We need the rear body shell of a wind-up tin walking figure, 20,000 a year. It carries the motor and closes against a front shell. Datum: body middle x = 0, seam y = 0, hip axis z = 0; y runs backward.

- Seam half widths: 20 at z −17.5, 34.7 at 9, 34 at 37, 12.5 at 83. Round shoulder pads reach x ±38; the arms swing outside ±40.7, but reach in to ±40.2 within 6.5 of their shafts.
- Arm shafts: 4 mm, along x at y 0, z 49.
- Each leg, with clearance, needs an opening at x ±15, 21.2 wide, reaching 19 behind the seam.
- Neck: 18 mm round at the top, with ears out to x ±9.3 and back to y 1.6. Just above the shell it widens into the head's collar, 25 mm across.
- Motor: four tabs, 3 high and 0.8 thick, arrive at x ±8.8, z 6 and 43; their shoulders stop at y 27.4. Between them the motor's spring reaches back to y 28.5, at z 27.
- Winding key: 5 mm, along x at y 16, z 27, right side (−x).

It carries the figure's weight, about 2.3 N, and is held in the hand while the key winds the motor with up to 135 N mm. The surface is printed beforehand, so no heat.

The print rules out solder and welding, so the shell is 0.22 mm tinplate, printed flat, then blanked and drawn. The barrel shape gives thin sheet its stiffness, and the loads are small: 2.3 N of weight, and at full wind 135 / 37 = 3.6 N between the motor's upper and lower tabs.

The wall turns over a 1 mm radius into a flange 1.7 mm wide. The two shells meet flange to flange, and folded tabs hold them. This shell has four tabs of its own, above and below each arm shaft. Straight, they would reach x ±41.6 and strike the arms at ±40.7, so the last press tool bends them square, to point forward, and the shell goes on like that; they then reach ±40.1. A blade from the front, no more than 0.5 mm thick beside the arm, folds them down. The model shows them folded; with `blank = True` it shows them square, as the press leaves them.

The pads are drawn with the body, 18.5 mm in radius with a 4 mm rounded edge, so they need no separate pieces. Each shell has half of the 4.3 mm shaft hole, which lets the arms be in place before the body closes.

The motor's tabs pass through slots of 3.2 by 1.2 mm and fold over outside. The keyhole is 7 mm, 1 mm clear all round the key. The leg openings are cut to the given outline, and the neck's notch with 0.2 mm to spare.

The model, in build123d:

```python
"""Torso back."""

import functools
import math
from build123d import *

HIP_Z = 89
SHOULDER_Z = 138
FOOT_X = 15  # middle of each foot and of its leg lever
TIN = 0.22
LAP = 1.6
FLANGE, FLANGE_R = 1.7, 1  # the torso's flanged seam, and the radius over which it is drawn
TAB_W = 3
TORSO = [(71.5, 20, 5, 9), (72.2, 25, 11, 15.5), (74, 28.7, 16.5, 20.5), (78, 31.5, 21.5, 24.8), (84, 33.4, 25.5, 27.4), (91, 34.4, 28, 28.4),
         (98, 34.7, 28.4, 28.4), (102, 34.3, 27.6, 28.6), (106, 33.5, 26.5, 29.2), (114, 33.5, 26.5, 30.2), (119, 33.9, 27.6, 30.2),
         (126, 34, 28.4, 29), (136, 33.6, 28.5, 28.4), (146, 32.2, 27.3, 27), (156, 28.5, 23.6, 23.4), (164, 23.5, 19.2, 19.2),
         (169.5, 17.5, 15.3, 15.3), (172, 12.5, 12, 12)]
TORSO_FULL = 2.2  # 2 would be an ellipse
PAD_TABS = [(x, z) for x in (40, -40) for z in (128, 148)]  # the back's tabs, above and below each arm's shaft
PAD_R, PAD_X, PAD_EDGE, PAD_HOLE = 18.5, 38, 4, 4.3  # shoulder pads, drawn with the torso
HIP_HOLE = (10.6, 15.7)  # a leg's opening: half width and half length
HIP_APART = (2.4, 3.3)  # how far its halves are drawn out to the front and to the back: 1 clear of the leg at every step
KEYHOLE = 7
NECK_R = 9
STEEL = 0.8  # plates and wheels
PLATE_X = 8.4  # inner face of each plate
ARBOR_AT = (16, 116)  # so far back that the key passes behind the right arm at every step
MOUNT_Z = (95, 132)
MOUNT_Y = 27.4


def polar(radius, degrees, centre=(0, 0)):
    return centre[0] + radius * math.cos(math.radians(degrees)), centre[1] + radius * math.sin(math.radians(degrees))


def walk(start, heading, steps):
    """The edges of a bent wire or strip, and the centre of its last bend. A step is a length, or (degrees to the left, radius)."""
    edges, here, centre = [], start, None
    for step in steps:
        if isinstance(step, tuple):
            turn, radius = step
            side = math.copysign(90, turn)
            centre = polar(radius, heading + side, here)
            middle, there = (polar(radius, heading - side + turn * k, centre) for k in (0.5, 1))
            edges.append(Edge.make_three_point_arc(here, middle, there))
            heading += turn
        else:
            there = polar(step, heading, here)
            edges.append(Edge.make_line(here, there))
        here = there
    return edges, centre


def strip(start, heading, steps, thickness):
    """The section of a bent strip whose middle follows the steps."""
    sides = []
    for left in (thickness / 2, -thickness / 2):
        sides.append(walk(polar(left, heading + 90, start), heading, [(s[0], s[1] - left * math.copysign(1, s[0])) if isinstance(s, tuple) else s for s in steps])[0])
    face = Face(Wire([*sides[0], *sides[1], Edge.make_line(sides[0][0] @ 0, sides[1][0] @ 0), Edge.make_line(sides[0][-1] @ 1, sides[1][-1] @ 1)]))
    return face if face.normal_at().Z > 0 else -face


def unfolded(steps):
    return [sum(math.radians(abs(s[0])) * s[1] if isinstance(s, tuple) else s for s in steps)]


def oval(half_width, half_length, apart):
    """An ellipse whose halves are drawn apart along y: the room that a swinging leg needs."""
    ends = [Edge.make_ellipse(half_length, half_width, Plane((0, side * apart, 0), x_dir=(0, side, 0), z_dir=(0, 0, 1)), -90, 90) for side in (1, -1)]
    return Face(Wire([*ends, *(Edge.make_line((x, -apart), (x, apart)) for x in (half_width, -half_width))]))


def through(rows, count):
    """Rows at even steps, on curves that pass through the given ones and never overshoot them."""
    steps = [math.dist(a, b) for a, b in zip(rows, rows[1:])]
    rates = [[(v - u) / h for u, v in zip(a, b)] for a, b, h in zip(rows, rows[1:], steps)]
    slopes = [rates[0], *([2 * p * q / (p + q) if p * q > 0 else 0 for p, q in zip(a, b)] for a, b in zip(rates, rates[1:])), rates[-1]]
    out = []
    for i in range(count):
        s, k = i * sum(steps) / (count - 1), 0
        while k < len(steps) - 1 and s > steps[k]:
            s, k = s - steps[k], k + 1
        t, h = s / steps[k], steps[k]
        out.append([(1 + 2 * t) * (1 - t) ** 2 * a + t * (1 - t) ** 2 * h * p + t * t * (3 - 2 * t) * b + t * t * (t - 1) * h * q for a, b, p, q in zip(rows[k], rows[k + 1], slopes[k], slopes[k + 1])])
    return out


def ribs(rows, count, grow):
    """Sections from rows (x0, z0, x1, z1, crown): the two points on the seam, and the height between them."""
    rows, out = [(Vector(r[0], 0, r[1]), Vector(r[2], 0, r[3]), r[4]) for r in through(rows, count)], []
    for k, (a, b, crown) in enumerate(rows):
        (a0, b0, crown0), (a1, b1, crown1) = rows[max(k - 1, 0)], rows[min(k + 1, count - 1)]
        across, run = (b - a).normalized(), (a1 + b1 - a0 - b0) / 2
        along = (run - across * run.dot(across)).normalized()
        slopes = [math.atan2(-(a1 - a0).dot(across), (a1 - a0).dot(along)), math.atan2((b1 - b0).dot(across), (b1 - b0).dot(along)), math.atan2(crown1 - crown0, run.dot(along))]
        shift = {0: -grow, count - 1: grow}.get(k, -grow * math.sin((slopes[0] + slopes[1]) / 2))
        wide = [(grow + shift * math.sin(s)) / math.cos(s) for s in slopes]
        out.append((a + along * shift - across * wide[0], b + along * shift + across * wide[1], crown + wide[2]))
    return out


def half_form(rows, count, grow, full=2.0):
    wires, turns = [], [math.pi * k / 10 for k in range(11)]
    for a, b, crown in ribs(rows, count, grow):
        points = [(a + b) / 2 + ((a - b) / 2 * math.cos(t) - Vector(0, crown * math.sin(t), 0)) / (abs(math.cos(t)) ** full + abs(math.sin(t)) ** full) ** (1 / full) for t in turns]
        wires.append(Wire([Edge.make_spline(points, [Vector(0, -crown, 0), Vector(0, crown, 0)], parameters=turns, scale=False)]))
    skin = Shell.make_loft(wires).face()
    *sides, first, last = skin.edges().sort_by(lambda e: -(e @ 0.5).Y)
    chords = [Edge.make_line(e @ 0, e @ 1) for e in (first, last)]
    return Solid(Shell([skin, Face(Wire([first, chords[0]])), Face(Wire([last, chords[1]])), Face(Wire([*sides, *chords]))]))


@functools.cache
def torso_form(grow, back=False):
    """About the hip's height."""
    rows = [(-half, z - HIP_Z, half, z - HIP_Z, depths[back]) for z, half, *depths in TORSO]
    with BuildPart() as form:
        add(half_form(rows, 44, grow, TORSO_FULL))
        with BuildSketch(Plane.XZ):  # shoulder pads
            with Locations((0, SHOULDER_Z - HIP_Z)):
                pad = Rectangle(2 * (PAD_X + grow), PAD_R + grow, align=(Align.CENTER, Align.MIN))
            fillet(pad.vertices().group_by(Axis.Y)[-1], PAD_EDGE + grow)
        revolve(axis=Axis((0, 0, SHOULDER_Z - HIP_Z), (1, 0, 0)), revolution_arc=180)
    return form.part


@functools.cache
def flange_blend(grow):
    """The radius between the torso's wall and its flange: outside (grow 0) or inside (grow -TIN)."""
    sections = [(FLANGE_R - (FLANGE_R - grow) * u, (FLANGE_R - grow) * v - FLANGE_R - TIN) for u, v in ((1.1, -0.1), (0.71, 0.71), (-0.1, 1.1))]
    return Solid.make_loft([seam(torso_form(round(out, 3))).outer_wire().translate((0, y, 0)) for out, y in sections])


@functools.cache
def torso_side(grow, back):
    return torso_form(grow, back).fuse(flange_blend(grow))


def seam(form):
    return form.faces().filter_by(Plane.XZ).sort_by(Axis.Y)[-1]


def seam_places(form, spots):
    """A plane on the seam at each spot (x, z): its x points outward, its y across the seam."""
    face, places = seam(form), []
    for x, z in spots:
        edge = min(face.edges(), key=lambda e: e.distance_to((x, 0, z)))
        point = edge.closest_points(Vertex(x, 0, z))[0]
        out = edge.tangent_at(point).cross(Vector(0, 1, 0))
        out *= -1 if face.is_inside(point + out * 0.5, 1e-3) else 1
        places.append(Plane(point, x_dir=out, z_dir=out.cross(Vector(0, 1, 0))))
    return places


def tabs(places, start, heading, steps, blank, width=TAB_W):
    section = strip(start, heading, unfolded(steps) if blank else steps, TIN)
    return [Solid.extrude((place * section).translate(run * -width / 2), run * width) for place, run in places]


def slab(x0, x1, y0, y1, z0, z1):
    return Solid.make_box(x1 - x0, y1 - y0, z1 - z0, Plane((x0, y0, z0)))


def neck_hole(back):
    """Its corners take the head's lap, which keeps the head from turning."""
    with BuildSketch() as hole:
        Circle(NECK_R + 0.2)
        with Locations((0, (LAP - TIN) / 2 * (-1 if back else 1))):
            Rectangle(2 * (NECK_R + TIN + 0.35), LAP + TIN + 0.4)
    return hole.face()


def collar_room():
    """The flange ends beside the head's collar."""
    return slab(-PAD_X, PAD_X, -2, 2, TORSO[-1][0] - HIP_Z + 0.05, TORSO[-1][0] - HIP_Z + 2 * FLANGE)


@functools.cache
def torso_half(back):
    """On the -y side, with its flange, the notches for legs, neck and arm shafts."""
    top = TORSO[-1][0] - HIP_Z
    with BuildPart() as half:
        add(torso_side(0, back))
        extrude(seam(torso_form(FLANGE)), TIN, dir=(0, -1, 0))
        add(torso_side(-TIN, back), mode=Mode.SUBTRACT)
        with BuildSketch():
            with Locations((FOOT_X, 0), (-FOOT_X, 0)):
                add(oval(*HIP_HOLE, HIP_APART[back]))
        extrude(amount=TORSO[0][0] - HIP_Z - 3, mode=Mode.SUBTRACT)
        with BuildSketch(Plane.XY.offset(top - 1)):
            add(neck_hole(back))
        extrude(amount=4, mode=Mode.SUBTRACT)
        add(collar_room(), mode=Mode.SUBTRACT)
        with BuildSketch(Plane.YZ):
            with Locations((0, SHOULDER_Z - HIP_Z)):
                Circle(PAD_HOLE / 2)
        extrude(amount=PAD_X + 3, both=True, mode=Mode.SUBTRACT)
    return half.part


def flange_tabs(spots, blank):
    """Folded round the other half's flange; in the blank only bent square, to pass the arms."""
    places = [(place, place.z_dir) for place in seam_places(torso_form(FLANGE), [(x, z - HIP_Z) for x, z in spots])]
    radius, end = TIN + 0.01, FLANGE - 0.6
    steps = [0.5, (90, radius), *unfolded([(90, radius), end])] if blank else [0.5, (180, radius), end]
    return tabs(places, (-0.4, -TIN / 2), 0, steps, False)


MOUNT_SLOTS = [(side * (PLATE_X + STEEL / 2 + 0.1), z - HIP_Z) for side in (1, -1) for z in MOUNT_Z]
MOUNT_SLOT = (STEEL + 0.4, TAB_W + 0.2)
blank = False  # True: as the shell goes on, with its tabs bent square

with BuildPart() as back:
    add([part.mirror(Plane.XZ) for part in (torso_half(True), *flange_tabs(PAD_TABS, blank))])
    with BuildSketch(Plane.XZ):  # for the motor's tabs
        with Locations(*MOUNT_SLOTS):
            Rectangle(*MOUNT_SLOT)
    extrude(amount=-MOUNT_Y - 3, mode=Mode.SUBTRACT)
    with BuildSketch(Plane.YZ):
        with Locations((ARBOR_AT[0], ARBOR_AT[1] - HIP_Z)):
            Circle(KEYHOLE / 2)
    extrude(amount=-PAD_X, mode=Mode.SUBTRACT)

result = back.part
```
